The lower body of a small walking robot is open on its right side and needs a cover that keeps turf and fingers away from the battery and wiring. Measured from the lower rear corner of that side, x forward and z up, two posts present flush faces with M3 threads at x 4 and 132 mm, z 23 mm. The rear cover starts at x 0 and the front one at x 136; the front one stands 1.2 mm proud of the post faces. The base plate's edge lies at z 0 to 3, and the chest's side plate begins at z 49. The posts carry all body loads. Six are needed a year.

The cover only has to close the opening, so a flat sheet is enough. I laser-cut it from 1.2 mm 5052-H32 aluminium and anodise it; no bend or machined seat is needed. At 1.2 mm its face ends flush with the edge of the front cover.

It is 135.4 mm long, which leaves 0.3 mm of play at each end in the 136 mm between front and rear covers, and 48.5 mm high. At the full 136 mm, a sheet cut 0.1 mm over would hold a cover off its posts. The height covers the base plate's edge and stops 0.5 mm below the chest's side plate, so the two never touch. A sheet 45 mm high would leave a slit of 4 mm there, and turf could get in to the wiring through it. The corners have a 2 mm radius.

Two 3.2 mm holes match the post threads at x 4 and 132 mm, z 23 mm. I leave the rest closed, since any opening would let turf in.

The model, in FreeCAD:

```python
"""Skirt.

Drawn flat, with x forward, y up (the brief's z) and its inner face on z = 0.
The brief's lower rear corner is at x = -80, y = 43 here.
"""

import FreeCAD as App
import Part
from FreeCAD import Vector

SKIN = 1.2
THICK = 3
CLEAR = {2: 2.2, 2.5: 2.7, 3: 3.2, 4: 4.3, 5: 5.3}
HUB_COLLAR_T = 6
YOKE_RISE = 40
FRONT = 56
REAR = -80
PELVIS_Z = YOKE_RISE + HUB_COLLAR_T  # top of the pelvis plate
BOX_BOTTOM = PELVIS_Z - THICK
CHEST_BOTTOM = 92  # lower edge of the chest's side plate
SKIRT_PLAY, SKIRT_GAP = 0.3, 0.5  # at each end, and under the chest's side plate
POST = 8
POST_XS = (REAR + POST / 2, FRONT - POST / 2)
SKIRT_SCREW = 66

skirt = Part.makeBox(
    FRONT - REAR - 2 * SKIRT_PLAY,
    CHEST_BOTTOM - SKIRT_GAP - BOX_BOTTOM,
    SKIN,
    Vector(REAR + SKIRT_PLAY, BOX_BOTTOM, 0),
)
corners = [e for e in skirt.Edges if e.BoundBox.ZLength > SKIN / 2]
skirt = skirt.makeFillet(2, corners)

for x in POST_XS:
    skirt = skirt.cut(Part.makeCylinder(CLEAR[3] / 2, SKIN + 2, Vector(x, SKIRT_SCREW, -1)))

result = skirt
Part.show(result)
```
